Lift from a drone's propeller, 150 N, has to reach the fixed motor base through this rotating piece. Measure downward from the top face of the aluminium motor bell, inside its rim, which stands 0.5 mm higher.

- 0 to 8.5: the bell, bored 11.97 mm for a press fit, with a 0.4 mm chamfer at the top of the bore. Lift pulls it upward.
- 8.5 to 14.5 and 19.5 to 25.5: two 12 mm bore ball bearings. The lower one takes the lift on its lower face, from a circlip DIN 471 12 x 1 (groove 11.5 mm in diameter, 1.1 wide).
- 28: a fixed floor, not to be touched.
- Above the bell: the propeller hub, with a seat 16.05 mm wide and 3 mm deep, to be centred by this piece.

Speed is up to 4,300 rpm, outdoors in damp and spray drift. The bell's own screws drive the hub. Quantity: 1,200 a year.

The piece must not rust, and its journal must stay round under the bearing rings. I turn it from 420 stainless, harden it to about 50 HRC and grind the 12 mm journal.

Lift shouldn't hang on the press fit alone, so the shaft has a head: 16 mm across, lying on the bell's top face. The bell pulls up against it. The same head, 2.5 mm high, enters the hub's 3 mm seat and centres it without touching bottom. A radius under the head avoids a sharp notch in hardened steel. It is 0.3 mm, which clears the bore's 0.4 mm chamfer: a radius of 0.5 mm would ride on the chamfer's edge and hold the head about 0.01 mm off the bell's face.

At the other end the groove begins at the lower bearing's face. Its shoulder is 0.25 mm deep, an area of about 9 mm², so 150 N gives 16 MPa. A tail of 1.1 mm backs the circlip, and the end stays 0.3 mm off the floor. The whole shaft is 30.2 mm long, with a 0.3 mm chamfer to enter the bearings.

CAD program (CadQuery, mm):

```python
"""Motor shaft. z points up: the bell's top face, from which the brief measures down, is at z = 68, and the fixed floor at z = 40."""

import cadquery as cq

LEAD_IN = 0.4  # chamfer on the head's upper edge
CASE_Z = (19.5, 40)
BASE_Z = CASE_Z[1]
BASE_H = 19.5
SHAFT_D = 12
BEARING_W = 6
BEARING_Z = (BASE_Z + 2.5, BASE_Z + BASE_H - BEARING_W)
BELL_TOP = 68.5
BELL_DISH = 0.5
SPIGOT_D, SPIGOT_H, SPIGOT_ROOT = 16, 2.5, 0.3  # the shaft's head; its root radius clears the 0.4 chamfer of the bell's bore
CLIP_GROOVE_D = 11.5
CLIP_GROOVE_W = 1.1
SHAFT_TAIL = 1.1
SHAFT_EDGE = 0.3
HUB_Z = BELL_TOP - BELL_DISH

GROOVE_Z = BEARING_Z[0] - CLIP_GROOVE_W
SHAFT_END = GROOVE_Z - SHAFT_TAIL

r, head = SHAFT_D / 2, HUB_Z + SPIGOT_H
shaft = (
    cq.Workplane("XZ")
    .moveTo(0, SHAFT_END)
    .lineTo(r - SHAFT_EDGE, SHAFT_END)
    .lineTo(r, SHAFT_END + SHAFT_EDGE)
    .lineTo(r, GROOVE_Z)
    .lineTo(CLIP_GROOVE_D / 2, GROOVE_Z)
    .lineTo(CLIP_GROOVE_D / 2, BEARING_Z[0])
    .lineTo(r, BEARING_Z[0])
    .lineTo(r, HUB_Z - SPIGOT_ROOT)
    .tangentArcPoint((SPIGOT_ROOT, SPIGOT_ROOT))
    .lineTo(SPIGOT_D / 2, HUB_Z)
    .lineTo(SPIGOT_D / 2, head - LEAD_IN)
    .lineTo(SPIGOT_D / 2 - LEAD_IN, head)
    .lineTo(0, head)
    .close()
    .revolve(360, (0, 0, 0), (0, 1, 0))
)

result = shaft
```
